Please design the long side member of a welded base for a pump and motor. Two go into each set, so we need 600 a year.

Measure from the rear end, at plinth level. The base is 1041 mm long. Cross members butt against the rail's inner side at 0 to 55 and 456 to 511 mm, from 38.6 mm above the plinth upward. An end piece butts there from 1001 to 1041 mm, over the full height. Two bars that carry the pump butt there at 839 and 959 mm, with their tops at 101.6 mm. A drip pan rests on the rail at that same height, reaching 27 mm outward from the inner side.

Four 10 mm screw anchors hold each rail to the concrete, and their heads must be reachable from outside. There is room for 60 mm outward from the inner side. Before grouting, the set may be carried by its ends; count 900 N on each rail. It stands indoors, sometimes wet.

The neighbours want a flat inner side, a top at 101.6 mm and a ledge for the pan. A rolled channel of that height gives all three when its back faces inward. It is S235, which welds readily, sawn to 1041 mm.

The flanges point outward and are 40.2 mm wide. The upper one carries the pan; the lower one takes the anchors where a spanner reaches them. Four 13 mm holes leave 1.5 mm of play round each 10 mm anchor. They lie 47 and 149 mm from each end and 24 mm from the back. The flange's inside slopes 1 in 6, so each anchor head needs a bevel washer.

With 900 N at mid-length the moment is 900 × 1041 / 4 = 234 N m. On a section modulus of about 31,000 mm3 that is 8 MPa, so strength does not decide the section. The cut ends are chamfered 0.3 mm for the hands that lift it.

The model, in build123d:

```python
"""Side rail. x = 0 is the middle of its length, 520.5 from the rear end; its back lies on y = 0, and z = 0 is plinth level.
BASE_FRONT, BASE_REAR and ANCHOR_XS count from the middle of the pump's discharge; taking off BASE_MID brings them to the rail's own middle."""

import math
from build123d import *

EDGE_BREAK, ROLLED_R = 0.3, 1  # the chamfer on cut edges; the channel's outer corners as rolled
BASE_L, BASE_FRONT = 1041, 142
BASE_REAR = BASE_FRONT - BASE_L
RAIL_H, RAIL_W, RAIL_WEB, RAIL_TOE = 101.6, 40.2, 4.7, 4.5  # American standard channel C4 x 5.4
FLANGE_SLOPE = 1 / 6
RAIL_RADII = (7, 3)
ANCHOR_XS = (BASE_REAR + 47, BASE_REAR + 149, BASE_FRONT - 149, BASE_FRONT - 47)
ANCHOR_GAUGE = 24
ANCHOR_HOLE = 13
ON_FLOOR = (Align.CENTER, Align.CENTER, Align.MIN)


def outline(corners, plane=Plane.XY):
    """A closed sketch through corners (u, v) or (u, v, radius)."""
    with BuildSketch(plane) as sketch:
        Polygon(*[corner[:2] for corner in corners], align=None)
        for radius in sorted({corner[2] for corner in corners if corner[2:]}):
            rounded = [corner[:2] for corner in corners if radius in corner[2:]]
            fillet(sketch.vertices().filter_by(lambda vertex: any(math.dist(at, (vertex.X, vertex.Y)) < 0.001 for at in rounded)), radius)
    return sketch.sketch


def channel(high, wide, web, toe, slope, root_r, toe_r):
    """The corners of a rolled channel with tapered flanges; its back lies on u = 0."""
    root = toe + (wide - web) * slope
    flange = [(0, 0, ROLLED_R), (wide, 0, ROLLED_R), (wide, toe, toe_r), (web, root, root_r)]
    return [*flange, *[(u, high - v, radius) for u, v, radius in reversed(flange)]]


RAIL_SECTION = channel(RAIL_H, RAIL_W, RAIL_WEB, RAIL_TOE, FLANGE_SLOPE, *RAIL_RADII)
BASE_MID = BASE_FRONT - BASE_L / 2

with BuildPart() as rail:
    extrude(outline(RAIL_SECTION, Plane.YZ), BASE_L / 2, both=True)
    chamfer(rail.edges().filter_by(Plane.YZ), EDGE_BREAK)
    with Locations(*[(x - BASE_MID, ANCHOR_GAUGE) for x in ANCHOR_XS]):
        Cylinder(ANCHOR_HOLE / 2, 15, align=ON_FLOOR, mode=Mode.SUBTRACT)

result = rail.part
```
